An 18 g satellite aerial stands on a thin mast beside one of a drone's arms. We need the foot that carries the mast.

Take the arm's axis as x, z up, with the mast at x = 0. The arm is an eight-sided aluminium tube, 37 wide and 40 high, corners cut 9 × 9 and rounded 3.5; it must not be drilled here. A rubber boot ends at x = −11.5, and the arm is free out to x = 100. The mast is an 8 mm tube with a 5 mm bore. It stands upright at y = 30, its lower end at z = 14, and the aerial's lead comes out of that end. The aerial sits 102 mm above it.

In the hover the propellers shake the arm at 74 to 97 Hz. Sun and spray. One a machine, 2,000 a year.

With no holes allowed in the arm, the foot is a saddle bonded over its top and both sloping shoulders. The shoulders centre it and keep it from turning. It is 20 mm long, which leaves 1.5 mm to the boot, and fits the arm with a 0.05 mm glue gap.

PA6-GF30 is stiff enough for a bracket that is shaken all day, and moulding forms saddle, arm and socket together. The saddle is 2.5 mm thick and stops at z = 12, above the arm's widest part, so the core draws straight down.

Two ribs, 3.2 mm thick and 14 high, run from the saddle out to the mast and stiffen the overhang. The socket is 20 mm deep in a 13 mm boss, with an 8.1 mm bore at its floor for the bonded tube. A 5 mm hole in that floor matches the mast's bore and lets the lead out.

The part in CadQuery (millimetres):

```python
"""Mast foot. Bonded over both shoulders of an inner arm; x from the mast."""

import math
import cadquery as cq

DRAFT = 1
CORE_DRAFT = 0.75
GLUE_GAP = 0.05
INNER_W = 37
INNER_H = 40
INNER_CORNER = 9
INNER_R = 3.5
MAST_AT = (200, 30)
MAST_D = 8
MAST_WALL = 1.5
MAST_Z = 14
MAST_FOOT_L = 20
MAST_SADDLE_T = 2.5
MAST_RIB_H = 14
MAST_SOCKET = 20


def tan(degrees):
    return math.tan(math.radians(degrees))


def both_sides(half):
    return half + [(-x, y) for x, y in reversed(half) if x]


def octagon(x, length, grow=0):
    """A bar with the section of the inner arm, grown all round."""
    w, h, c = INNER_W / 2, INNER_H / 2, INNER_CORNER
    return (
        cq.Workplane("YZ", origin=(x, 0, 0))
        .polyline(both_sides([(w - c, -h), (w, c - h), (w, h - c), (w - c, h)]))
        .close()
        .offset2D(grow, "intersection")
        .extrude(length)
        .edges("|X")
        .fillet(INNER_R + grow)
    )


def cone(z, d, length, draft):
    """A round pad upwards from a height on the mast's axis; it narrows by its draft."""
    return cq.Workplane(
        obj=cq.Solid.makeCone(d / 2, d / 2 - length * tan(draft), length, cq.Vector(0, MAST_AT[1], z))
    )


y = MAST_AT[1]
floor = cq.Workplane("XY", origin=(0, 0, MAST_Z - 2))

foot = octagon(-MAST_FOOT_L, 2 * MAST_FOOT_L, MAST_SADDLE_T)
foot = foot.intersect(floor.rect(MAST_FOOT_L, 2 * y).extrude(INNER_H / 2, taper=DRAFT))
for s in (1, -1):
    rib = (
        floor.center(s * (2.2 + 5.4) / 2, (4 + y) / 2)
        .rect(5.4 - 2.2, y - 4)
        .extrude(MAST_RIB_H, taper=DRAFT)
    )
    foot = foot.union(rib)
foot = foot.union(cone(MAST_Z - 2, MAST_D + 5, MAST_SOCKET + 2, DRAFT))
foot = foot.cut(octagon(-MAST_FOOT_L, 2 * MAST_FOOT_L, GLUE_GAP))
foot = foot.cut(cone(MAST_Z, MAST_D + 2 * GLUE_GAP, MAST_SOCKET, -CORE_DRAFT))
foot = foot.cut(floor.center(0, y).circle(MAST_D / 2 - MAST_WALL).extrude(2))

result = foot
```
